A rover wheel carries three solid rubber tyres side by side at 34 mm pitch, and rings stacked along the axle must support them; eight of the inner rings are needed a year. With z along the axle, two tyres have their middle planes at z = 0 and z = 34, and the neighbouring rings butt at those planes. Each tyre has a bore of 139 mm before fitting and a flat seat 18 mm wide, with shoulders slanting outward at 45 degrees. It must not slip: each tyre passes up to 4 N m, and the wheel carries 98 N. Six tubes of 6.35 mm, on a 120 mm circle, run through the whole stack and take the load of the tie bolts. An axle housing, 73 mm across its corners with the leg plates on its sides, stands still inside the wheel.

By splitting the stack under the middle of each tyre, every ring can be pushed into a tyre from the side, and no tyre has to be levered over a flange. The ring is 34 mm long and holds half of two tyres.

Its seats are 141 mm in diameter, 2 mm more than the tyre's bore, so the stretched rubber grips. The 4 N m is only 57 N at that radius. Between the seats a rib rises 3.5 mm with 45 degree flanks, which fit the tyres' shoulders and keep them apart.

The wall under the seats is 5 mm thick. At one end a web 2.4 mm thick stiffens the ring and leaves an 88 mm opening for the housing. Six bosses with 6.6 mm holes slide over the tubes. I print it in PETG, standing on the web; coarse layers will do, as the tyres cover them.

The model, in build123d:

```python
"""Middle rim."""

import math
from typing import NamedTuple
from build123d import *

TYRE_PITCH = 34
TYRE_SEAT = 139
RIM_WALL = 4
RIM_WEB = 88
RIM_WEB_T = 2.4
RIM_SQUEEZE = 1
TIE_PCD = 120
TIE_TUBE = 6.35
TIE_PLAY = 0.25
UP = (0, 0, 1)
ON_FLOOR = (Align.CENTER, Align.CENTER, Align.MIN)


def facing(at, z, x=None):
    return Location(Plane(origin=at, x_dir=x, z_dir=z))


def polar(radius, count, start=0):
    return [(radius * math.cos(a), radius * math.sin(a)) for k in range(count) for a in [math.radians(start + 360 * k / count)]]


def level(points, z):
    return [(x, y, z) for x, y in points]


class Holes(NamedTuple):
    """Like holes, drilled at each point along one direction."""
    points: list
    along: tuple
    d: float
    depth: float
    tap: int = 0
    thread: float = 0
    countersink: float = 0
    reamed: bool = False


def drill(*groups):
    """Takes the holes out of the piece that is being built."""
    for h in groups:
        with Locations(*[facing(p, h.along) for p in h.points]):
            if h.thread < h.depth:
                Cylinder(h.d / 2, h.depth, align=ON_FLOOR, mode=Mode.SUBTRACT)
            if h.tap:
                Cylinder(h.tap / 2, h.thread, align=ON_FLOOR, mode=Mode.SUBTRACT)
            if h.countersink:
                Cone(h.countersink / 2, h.d / 2, (h.countersink - h.d) / 2, align=ON_FLOOR, mode=Mode.SUBTRACT)


def round_corners(sketch, corners):
    """Rounds the sketch's corners, given as x, y, radius."""
    for x, y, r in corners:
        if r:
            fillet(sketch.vertices().sort_by_distance((x, y, 0))[0], r)


def half_section(profile, fillets=()):
    """The face that is revolved about z, from radius and height."""
    with BuildSketch(Plane.XZ) as section:
        Polygon(*profile, align=None)
        round_corners(section, fillets)
    return section.sketch


BEAD, BEAD_RISE = 9, 3.5  # half the tyre's flat seat; its slanted shoulders


def make_rim(outside, length):
    """A rim ring that starts under the middle of a tyre, with a web there and a boss for each tie bolt."""
    inner = TYRE_SEAT / 2 - RIM_WALL
    with BuildPart() as rim:
        revolve(half_section([(RIM_WEB / 2, 0), *outside, (inner, length), (inner, RIM_WEB_T), (RIM_WEB / 2, RIM_WEB_T)]), Axis.Z)
        with BuildSketch():
            with PolarLocations(TIE_PCD / 2 + 2, 6):
                SlotOverall(16, 12)
            Circle(inner + 1, mode=Mode.INTERSECT)
        extrude(amount=length)
        drill(Holes(level(polar(TIE_PCD / 2, 6), 0), UP, TIE_TUBE + TIE_PLAY, length))
    return rim.part


r = TYRE_SEAT / 2 + RIM_SQUEEZE

result = make_rim([(r, 0), (r, BEAD), (r + BEAD_RISE, BEAD + BEAD_RISE), (r + BEAD_RISE, TYRE_PITCH - BEAD - BEAD_RISE), (r, TYRE_PITCH - BEAD), (r, TYRE_PITCH)], TYRE_PITCH)
```
